We have to show voltage, current, power, speed and serial number on the side of each motor, and it must still be readable after years of wet rooms and washing down.

The plate lies on the tips of cooling fins that run lengthwise, 2 mm thick and 9.5 mm apart, with one on the centreline. Four small bosses end flush with the fin tips, at ±34.5 mm along and ±19 mm up from the plate's centre. Each is bored for a 2 mm grooved pin with a 3.6 mm head. There's no load beyond a hand or a brush. 30,000 a year.

Paper or film labels would bridge the gaps between the fins and peel, so this is sheet metal: aluminium 5052, 0.5 mm thick, pierced and blanked from strip. Anodising 10 µm deep guards it against washing. A blank plate would show none of the five things asked for, so voltage, current, power, speed and serial number are printed in black dye into the open anodic layer and then sealed in; ink on top of the layer would wear off under the brush. They stand one to a line in letters 3 mm high, at a pitch of 6 mm, which takes 27 mm of the 34.4 mm between the upper and lower pin heads. Since the serial number is sealed in with the rest, the plates come ready numbered, and each motor takes the number of the plate that is pinned to it.

At 75 x 44 mm it reaches just past the four pins and lies on five fins, so 0.5 mm is stiff enough between them. The 2.3 mm holes give the pins 0.15 mm of play all round, to take up the spread of cast and drilled bosses, and the 3.6 mm heads still cover them. From hole to edge there is 1.85 mm, more than three thicknesses, which keeps the edge from bulging as it is pierced. The corners are rounded 1 mm so that they don't catch a hand or a cloth.

The model, in build123d:

```python
"""Rating plate."""

from build123d import *

BOTH = (-1, 1)
QUARTERS = [(i, j) for i in BOTH for j in BOTH]
FIN_PITCH = 9.5
PLATE_L = 75
PLATE_H = 44
PLATE_T = 0.5
PLATE_R = 1
PLATE_HOLE = 2.3
RIVETS = [(i * 34.5, j * 2 * FIN_PITCH) for i, j in QUARTERS]


def discs(plane, d, places=((0, 0),)):
    with BuildSketch(plane) as s:
        with Locations(*places):
            Circle(d / 2)
    return s.sketch


def pads(plane, w, h, places=((0, 0),), r=0):
    with BuildSketch(plane) as s:
        with Locations(*places):
            RectangleRounded(w, h, r) if r else Rectangle(w, h)
    return s.sketch


# The top face carries five lines of text, 3 high, dyed into the anodic layer and sealed in; they have no depth to draw
with BuildPart() as p:
    extrude(pads(Plane.XY, PLATE_L, PLATE_H, r=PLATE_R), PLATE_T)
    extrude(discs(Plane.XY, PLATE_HOLE, RIVETS), PLATE_T, mode=Mode.SUBTRACT)

result = p.part
```
